In a robot vacuum the dust container is lowered into its bay and must then be airtight against the fan, with no action by the owner. You are designing the seal. It stays on the fan's flat front, whose round inlet is 25.6 mm across at the face. The container's outlet is 25 mm across, on the same axis once seated. Its back wall leans by 1°, so the gap between the two faces is 2.8 mm on the axis and varies by about 0.3 mm over 17 mm up or down. The seal stands in a notch 36 mm wide in the bay's wall. At each emptying the container slides past it vertically, with a 2 mm chamfer on its lower edge. Suction is up to about 800 Pa. One per robot: 50,000 a year.

The container arrives sideways to the seal, so a lip or an O-ring would be rolled out of place. A flat foam ring gives way to the chamfer and springs back behind it.

I take it 4 mm thick. The gap runs from 2.5 to 3.1 mm across the ring, so it is squeezed by at least 0.9 mm all round, and by 1.5 mm at most, which a hand doesn't notice.

The hole is 25 mm, like the outlet, so no step faces the air leaving the container. The outside is 35 mm, which leaves 0.5 mm on each side in the notch. That makes the ring 5 mm wide: wider than it is thick, so that it shears rather than tips when the wall slides down it, and with enough face to be glued to the fan.

It is die-cut from foam sheet.

CAD program (build123d, mm):

```python
"""Fan gasket."""

import math
from build123d import *

RIB_DRAFT = 0.6
OUTLET_D = 25
GASKET_D = 35
FOAM_T = 4


def tan(degrees):
    return math.tan(math.radians(degrees))


class Post(BasePartObject):
    """A round boss, d across at its tip and wider by the draft toward its root."""

    def __init__(self, d, tip, root, draft=RIB_DRAFT, mode=Mode.ADD):
        high, plane = abs(root - tip), Plane((0, 0, tip), x_dir=(0.6, 0.8, 0), z_dir=(0, 0, root - tip))
        solid = Solid.make_cone(d / 2, d / 2 + high * tan(draft), high, plane) if draft else Solid.make_cylinder(d / 2, high, plane)
        super().__init__(solid, mode=mode)


class Bore(Post):
    """A round hole, d across at its mouth and narrower by the draft toward its floor."""

    def __init__(self, d, mouth, floor, draft=0):
        super().__init__(d, mouth, floor, -draft, Mode.SUBTRACT)


with BuildPart() as gasket:
    Post(GASKET_D, 0, FOAM_T, 0)
    Bore(OUTLET_D, 0, FOAM_T)

result = gasket.part
```
